- Joins the output of a robot's elbow joint to its forearm, round a right angle, with wires passing through.
- Datum: the point where the joint's axis (z) crosses the forearm's axis (x).
- Joint end, seam at z = 59: the mating flange has 16 radial V teeth with 30° flanks between 78 and 91 mm diameter; the one toward +x is 3.5 mm wider to each side. The others' flanks would meet 1.2 mm below the seam; the tips are cut off 0.7 mm below it, and the gaps between the teeth end 1.4 mm above it. The clamp grips a 91 mm lip whose back starts 2.7 mm from the seam and slopes 30° to an 85 mm neck. Neighbouring barrel 116 mm.
- Forearm end, seam at x = 66.5: the same system with 10 teeth between 54 and 67 mm, the wide one toward +z, and a 61 mm neck. Neighbouring barrel 92 mm.
- Each clamp needs a band 13 mm wide, centred on its seam.
- Load: 150 N m peak, in bending or twist; 220 N m at most when the joint is forced against its brake.
- Splash and dust outside. 6,000 a year.

Wires must pass from one end to the other, so this is a hollow quarter bend. No steel core could be drawn out of it. I cast it in a gravity die round a sand core, in A356, which can be aged to full strength afterwards.

The outside narrows smoothly from 116 to 92 mm, so it runs flush into both neighbours. The wall is 4.5 mm. The narrowest ring is the forearm neck, 61 mm outside and 54 inside. There 150 N m gives 150,000 × 30.5 / 262,000 = 17 MPa, which is low for this alloy, so stiffness and casting govern the bend's wall.

The flat end wall behind that neck is bent harder, so it is 8 mm thick. It spans 11 mm from the neck to the inside of the bend. 150 N m loads it with up to 150,000 / (π × 30.5²) = 51.3 N/mm. With both edges held, that gives 51.3 × 11 / 2 = 282 N mm per mm. In a wall of 4.5 mm, like the bend's, this would be 6 × 282 / 4.5² = 84 MPa, and 123 MPa at a forced joint's 220 N m. The alloy yields at about 185 MPa, but under repeated load even a smooth bar of it bears only about 90, and a sharp inside corner less. At 8 mm it is 6 × 282 / 8² = 26 MPa, and 39 MPa when forced. The joint end's wall has the same span behind a wider neck: 150,000 / (π × 42.5²) = 26.4 N/mm bends it to 43 MPa, so 4.5 mm is enough there.

Both end walls run into the bend's inside with a radius of 3 mm. In the crook of the bend the thicker wall reaches as far as the joint end's wall, and a radius of 10 mm joins the two.

Lips, necks and end faces are turned after heat treatment, and the V cavities milled. One cavity at each end is widened by 4 mm to each side. It takes the wide tooth with room to spare, so that tooth only picks the one angle at which the joint closes, and the others hold it there and carry the load.

The part in CadQuery (millimetres):

```python
"""Elbow piece. LARGE lists the sizes of the whole elbow joint; only its out and band are used here."""

import math
import cadquery as cq

UPPER_OFFSET = 138  # from the robot's upright base axis to the upper arm's tube
FOREARM_OFFSET = 7  # from the same axis to the forearm's tube
LARGE = dict(
    name="Large", r=58, out=72, port=66, band=13,  # barrel radius, middles of the two bands, their width
    rim=40, slope=20, top=70, tip=2, blend=24,  # lid: seat on the axis, its slope, crown, its slope; blend of the port
    post_r=48, posts=(45, 135, 225, 315), legs=(135, 225, 315), standoff=12, well_floor=2.6, lid_screw=12,
    skirt=54.5, inner=55.5, floor=-33, sleeve_wall=3.2, ribs=(75, 105, 165, 195, 255, 285),
    roller=(60, 90, 13), roller_pitch=74.2, roller_d=4.9, main_seal=(70, 78, 4),
    retainer_r=50, retainer_n=12, pocket=(47.6, 53.7), nut=58, clamp_t=3, recess=10,
    spline=(85, 10), spline_r=37.5, spline_n=12, spline_screw=(4, 16), pitch_d=63.5,  # strain wave size 25
    cup=21.8, cup_boss=(40, 5.5), cup_bore=20, cup_r=15, cup_n=10, cup_screw=(5, 16), web_t=7.5,
    stack=15, winding=5.5, air_d=63, rotor_bore=51, stack_rim=2.2, magnet_end=1, collar=0.9,  # frameless motor 85, stacked to order
    ball=(30, 42, 7), rear_out=1.2, shaft_seal=(30, 37, 4), shaft_bore=20, shaft_r=12.5, tube=(15, 1), tube_bearing=(15, 21, 4),
    tail=25, clip=(23.9, 1.2), washer_d=38, clutch=(35, 0.6, 1), star_t=2, pin_r=30,  # DIN 471 25 x 1.2; disc spring's diameter, sheet and fitted height
    motor_ring=44, output_ring=34, poles=(2, 1.5), board_r=52, board_flat=42, cover_hole=22, tie_r=17, lead_turn=90, tube_turn=270,
    cap_boss=43.5, cap_flat=45, mount_y=-12)
ARM = dict(r=58, lip=45.5, neck=42.5, bore=39, teeth=16, screw_r=51.5)
FORE = dict(r=46, lip=33.5, neck=30.5, bore=27, teeth=10, screw_r=39.3)
FLANK = 30  # slope of teeth and lips
LIP_HALF = 2.7
TOOTH_FOOT = 1.4
TOOTH_APEX = 1.2
CAVITY_FACE = 1
ODD_CAVITY = 4
ELBOW_OUT = UPPER_OFFSET - FOREARM_OFFSET - LARGE["out"]
ELBOW_PORT, ELBOW_WALL = 66.5, 4.5  # wall
ELBOW_END, ELBOW_CORNER, ELBOW_CROOK = 8, 3, 10  # end wall at the forearm; radii inside, round both end walls and where these meet


def tan(angle):
    return math.tan(math.radians(angle))


def polar(r, angle, z=0):
    return (r * math.cos(math.radians(angle)), r * math.sin(math.radians(angle)), z)


def radial(r, angle=0, z=0):
    """A place on a barrel, with its z pointing outward and its x along the barrel."""
    return cq.Plane(origin=polar(r, angle, z), xDir=(0, 0, 1), normal=polar(1, angle))


def turned(profile):
    return cq.Workplane("XZ").polyline(profile).close().revolve(360, (0, 0, 0), (0, 1, 0))


def lip_root(c):
    return LIP_HALF + (c["lip"] - c["neck"]) * tan(FLANK)


def cavity_lip(c, z=0):
    """From the neck over the lip to the face with the cavities."""
    return [
        (c["neck"], z - LARGE["band"] / 2),
        (c["neck"], z - lip_root(c)),
        (c["lip"], z - LIP_HALF),
        (c["lip"], z + CAVITY_FACE),
    ]


def vees(c, odd=ODD_CAVITY):
    """The radial V bars that are teeth on one side and cavities on the other; the first is wider and clocks the joint."""
    high = TOOTH_FOOT + TOOTH_APEX
    bars = cq.Workplane()
    for k in range(c["teeth"]):
        wide = odd * (k == 0)
        tip = [(-TOOTH_APEX, wide), (-TOOTH_APEX, -wide)][:1 + (k == 0)]
        outline = [(TOOTH_FOOT, high / tan(FLANK) + wide), *tip, (TOOTH_FOOT, -high / tan(FLANK) - wide)]
        bar = (
            cq.Workplane(radial(c["bore"] - 2, 360 * k / c["teeth"]))
            .polyline(outline).close()
            .extrude(c["lip"] - c["bore"] + 3)
        )
        bars = bars.union(bar)
    return bars


def elbow_bend(wall=0):
    """Quarter bend that narrows from the elbow joint's band to the forearm's."""
    x, z = ELBOW_PORT - LARGE["band"] / 2, ELBOW_OUT - LARGE["band"] / 2
    rings = []
    for k in range(7):
        (c, s, _), ease = polar(1, 15 * k), 3 * (k / 6) ** 2 - 2 * (k / 6) ** 3
        reach = x + (z - x) * ease
        plane = cq.Plane(origin=(x - reach * c, 0, z - reach * s), xDir=(c, 0, s), normal=(s, 0, -c))
        rings.append(cq.Workplane(plane).circle(ARM["r"] + (FORE["r"] - ARM["r"]) * ease - wall).val())
    return cq.Workplane(obj=cq.Solid.makeLoft(rings))


def elbow_room():
    """The room that the sand core leaves, with rounded edges at both end walls."""
    r = ARM["r"]
    x, z = ELBOW_PORT - LARGE["band"] / 2 - ELBOW_END, ELBOW_OUT - LARGE["band"] / 2 - ELBOW_WALL
    within = (
        cq.Workplane("XZ", origin=(0, r, 0))
        .moveTo(-r, -r)
        .lineTo(x, -r)
        .lineTo(x, z - ELBOW_CROOK)
        .tangentArcPoint((-ELBOW_CROOK, ELBOW_CROOK))
        .lineTo(-r, z)
        .close()
        .extrude(2 * r)
    )
    room = (
        elbow_bend(ELBOW_WALL)
        .intersect(within)
        .edges("not |Y").fillet(ELBOW_CORNER)  # all but the two lines where the crook's radius begins and ends
    )
    for c, place in elbow_ends():
        bore = cq.Workplane(origin=(0, 0, CAVITY_FACE)).circle(c["bore"]).extrude(-16)
        room = room.union(bore.val().moved(place))
    return room


def elbow_ends():
    return (ARM, cq.Location((0, 0, ELBOW_OUT))), (FORE, cq.Location(radial(ELBOW_PORT)))


elbow = elbow_bend()
for c, place in elbow_ends():
    end = turned([(0, -LARGE["band"] / 2), *cavity_lip(c), (0, CAVITY_FACE)])
    elbow = elbow.union(end.val().moved(place))
elbow = elbow.cut(elbow_room())
for c, place in elbow_ends():
    elbow = elbow.cut(vees(c).val().moved(place))

result = elbow
```
